A robot's cable conduit ends beside its elbow, where one part has to hold it and the user's sockets. From the elbow joint: x forward, y left, z up, in mm.

- Fixing: M8 threads in faces at y = −122, at (x, z) = (70, 328), (121, 328) and (14, 226).
- Gear case and motors fill the space from x = −24 back to −302, out to y = −196. From y = −122 outward they reach up to z = 274.
- Conduit clamp: base at y = −248.8, M6 threads at x = −178, z = 215 ± 26.
- Split cable collar, 30 × 80, on the same plane: two M6 screws at x = −246, z = 215 ± 28.
- An air fitting and a signal socket, both M12, face forward at y = −206 and −164, z = 316.
- An M10 oil plug at y = −160, z = 210 in the case's front must stay reachable with a key from ahead.
- 100 N sideways at the clamp. Outdoor-grade finish. 300 a year.

The fixings lie ahead of the gear case and the clamp lies outside it, so the part has to step round a corner. One sheet with two opposite right-angle bends does it: a tab on the three screws, a flange across the front of the case, and a side plate running back.

The flange's rear face is at x = −21, 3 mm ahead of the case. It faces forward, so it takes both sockets in 12.5 mm holes. A 14 mm hole lets the key through to the oil plug. The side plate passes 48 mm outside the case, which leaves room for leads.

It is laser-cut from 4.76 mm S355 and powder coated. 100 N at the clamp, 157 mm behind the flange, gives 15.7 N·m. Where the flange is weakened by two holes, that is about 33 MPa; where the tab narrows between its screws, the stress is at most about 110 MPa. The flange has a further 22 mm hole.

The model, in CadQuery:

```python
"""Elbow bracket, its side plate lying flat: x and y are the elbow's x and z; z points to the robot's right, from 0 at the elbow's y = -244."""

import math
import cadquery as cq

ELBOW_OFFSET = 210
BRACKET_T = 4.76
BEND_R = 7
BEND_K = 0.43
CLEAR = {3: 3.4, 4: 4.5, 5: 5.5, 6: 6.6, 8: 9, 10: 11, 12: 13.5, 16: 17.5}
BAR_Y = (90, 122)
BRACKET_Y, BRACKET_X = -244, -21  # the inner faces of the elbow bracket


def bend_length(angle):
    return math.radians(abs(angle)) * (BEND_R + BEND_K * BRACKET_T)


def plate(corners, z):
    """A plate lying at level z, from corners (x, y) or (x, y, radius)."""
    body = cq.Workplane("XY", origin=(0, 0, z)).polyline([c[:2] for c in corners]).close().extrude(BRACKET_T)
    for x, y, *r in corners:
        if r:
            body = body.edges(cq.selectors.NearestToPointSelector((x, y, z + BRACKET_T / 2))).fillet(r[0])
    return body


def bend(x, z, y0, y1, hinge_z):
    """A quarter turn from the end of a plate at x and level z, about a hinge along y."""
    return (
        cq.Workplane("YZ", origin=(x, 0, 0))
        .moveTo(y0, z)
        .lineTo(y1, z)
        .lineTo(y1, z + BRACKET_T)
        .lineTo(y0, z + BRACKET_T)
        .close()
        .revolve(90, (0, hinge_z, 0), (1, hinge_z, 0))
    )


FITTING_HOLE = 12.5
CLAMP_SCREW_Y = 26
OIL_4 = [(160, ELBOW_OFFSET), (-160, ELBOW_OFFSET)]
TAB_SCREWS = [(70, 328), (121, 328), (14, 226)]
FIRST_BEND = BRACKET_X - BEND_R
TAB_Z = BRACKET_Y + BAR_Y[1]
SECOND_BEND = TAB_Z + BRACKET_T + BEND_R  # the level where the flange ends
TAB_START = BRACKET_X + BRACKET_T + BEND_R
ELBOW_CLAMP_AT, BLOCK_AT = (-178, 215), (-246, 215)
BLOCK_SCREW = 28
FITTINGS = [(316, BRACKET_Y - y) for y in (-206, -164)]

# side plate
side_holes = [(ELBOW_CLAMP_AT[0], ELBOW_CLAMP_AT[1] + y) for y in (-CLAMP_SCREW_Y, CLAMP_SCREW_Y)]
side_holes += [(BLOCK_AT[0], BLOCK_AT[1] + y) for y in (-BLOCK_SCREW, BLOCK_SCREW)]
side = (
    plate(
        [(-266, 172, 5), (FIRST_BEND - 8, 168), (FIRST_BEND, 168), (FIRST_BEND, 344), (-92, 344, 10), (-266, 252, 6)],
        0,
    )
    .faces(">Z")
    .workplane(origin=(0, 0, 0))
    .pushPoints(side_holes)
    .hole(CLEAR[6])
)

# flange between the bends
flange = (
    cq.Workplane("YZ", origin=(BRACKET_X, 0, 0))
    .polyline(
        [
            (168, -BEND_R),
            (168, -BEND_R - 16 + bend_length(90)),
            (192, SECOND_BEND + 22),
            (206, SECOND_BEND + 8),
            (206, SECOND_BEND),
            (344, SECOND_BEND),
            (344, -BEND_R),
        ]
    )
    .close()
    .pushPoints(FITTINGS)
    .circle(FITTING_HOLE / 2)
    .pushPoints([(268, BRACKET_Y + 204)])
    .circle(22 / 2)
    .pushPoints([(OIL_4[1][1], BRACKET_Y - OIL_4[1][0])])  # for the oil plug's key
    .circle(14 / 2)
    .extrude(BRACKET_T)
)

# tab
tab = (
    plate(
        [
            (TAB_START, 206),
            (32, 206, 6),
            (40, 262, 60),
            (84, 313, 40),
            (150, 313, 3),
            (150, 344, 3),
            (TAB_START, 344),
        ],
        TAB_Z,
    )
    .faces(">Z")
    .workplane(origin=(0, 0, 0))
    .pushPoints(TAB_SCREWS)
    .hole(CLEAR[8])
)

result = (
    side.union(bend(FIRST_BEND, 0, 168, 344, -BEND_R))
    .union(flange)
    .union(bend(TAB_START, TAB_Z, 206, 344, SECOND_BEND))
    .union(tab)
)
```
